- Job: the only seal in a small butterfly vacuum valve. It must seal the shut disc, both stems and the joint between two body halves.
- Datum: centre of the bore, pipe along z, stems along y.
- Housing: pocket 36 mm across and 18 mm long, 24 mm bore beyond. Each end face has a ring groove 2.4 mm wide and 2.8 mm deep at 15.4 mm mean radius.
- Disc: 24 mm with a spherical rim, turning 90° about y. Stems 10.92 mm; shoulders of 6.6 mm radius at y = ±10 mm.
- Stem bushes: 13.9 mm outside, starting at y = ±15 mm; the ring must hold them and be backed by them.
- Fitting: disc and stems are one piece, so the ring has to stretch over a stem that ends 23 mm from the centre.
- Gas: air, nitrogen, argon; up to 10 bar; -30 to 150 °C.
- 1,500 a year.

Stretching over a stem and sealing at -30 °C both point to silicone, here 70 Shore A. It is compression moulded, with side cores for the stem holes.

Each seal gets its own squeeze. The 22.4 mm bore gives the rim 0.8 mm a side, 12% of the wall. Lips 3 mm wide are pinched 20% in their grooves. Stem holes of 10.1 mm grip the stems, and the webs beside them go from 4.55 to 3.54 mm, 22%. Flat pads at 9.2 mm meet the shoulders with 0.8 mm of squeeze, and a 3 mm blend carries the rim seal up to them. The side faces stand 0.6 mm proud of the pocket to close the crevice at the bore.

Rubber keeps its volume, so only a 12 mm band touches the pocket wall, behind the rim and stems. The slopes beside it leave room for displaced rubber. Sockets of 13.6 mm hold the bushes tight.

The model, in CadQuery:

```python
"""Seat. Bore along z, stem holes along y."""

import math

import cadquery as cq

POCKET_D = 36
POCKET = 9
KEY_R = 15.4
CHANNEL_D = 14
TAPER_Z = 31
SEAT_BORE = 22.4  # the shut disc squeezes the wall by 12%
SEAT_SQUEEZE = 0.6  # on each side face, to close the crevice at the bore
SEAT_SIDE = POCKET + SEAT_SQUEEZE
LIP_W, LIP_TOP, LIP_ROUND = 3, POCKET + 2, 1  # the seal to air: its groove squeezes the lip by 20% across
BAND_W = 12  # backs the disc's rim and the stem seals under pressure; beside it the pocket has room for squeezed rubber
SEAT_HOLE, SEAT_PAD = 10.1, 9.2  # stem seals, squeezed 22% at most, and the pads under the disc's shoulders
PAD_BLEND = 3  # from the pads into the bore, so that the disc's rim seals right up to its shoulders
BUSH_SOCKET = CHANNEL_D - 0.4
BUSH_Z = 15
BUSH_NOSE = 2.5
PLUG_Z = TAPER_Z + BUSH_NOSE
BUSH_L = PLUG_Z - BUSH_Z

band, outer, lip = POCKET_D / 2, KEY_R + LIP_W / 2, KEY_R - LIP_W / 2
seat = (
    cq.Workplane("XZ")
    .moveTo(0, 0)
    .lineTo(band, 0)
    .lineTo(band, BAND_W / 2)
    .lineTo(outer, BAND_W / 2 + band - outer)
    .lineTo(outer, LIP_TOP - LIP_ROUND)
    .tangentArcPoint((outer - LIP_ROUND, LIP_TOP), relative=False)
    .lineTo(lip + LIP_ROUND, LIP_TOP)
    .tangentArcPoint((lip, LIP_TOP - LIP_ROUND), relative=False)
    .lineTo(lip, SEAT_SIDE)
    .lineTo(0, SEAT_SIDE)
    .close()
    .revolve(360, (0, 0, 0), (0, 1, 0))
    .mirror("XY", union=True)
)

bore_r = SEAT_BORE / 2
pad_x = math.sqrt(bore_r**2 - SEAT_PAD**2)  # where the pads meet the bore
bore = (
    cq.Workplane("XY", origin=(0, 0, -SEAT_SIDE))
    .moveTo(-pad_x, -SEAT_PAD)
    .lineTo(pad_x, -SEAT_PAD)
    .threePointArc((bore_r, 0), (pad_x, SEAT_PAD))
    .lineTo(-pad_x, SEAT_PAD)
    .threePointArc((-bore_r, 0), (-pad_x, -SEAT_PAD))
    .close()
    .extrude(2 * SEAT_SIDE)
    .edges("|Z")
    .fillet(PAD_BLEND)
)
stem_hole = cq.Workplane("XZ").circle(SEAT_HOLE / 2).extrude(POCKET_D, both=True)
# the bushes are pushed in tight and back the stem seals
socket = cq.Workplane("XZ", origin=(0, BUSH_Z, 0)).circle(BUSH_SOCKET / 2).extrude(-BUSH_L)

result = seat.cut(bore).cut(stem_hole).cut(socket).cut(socket.mirror("XZ"))
```
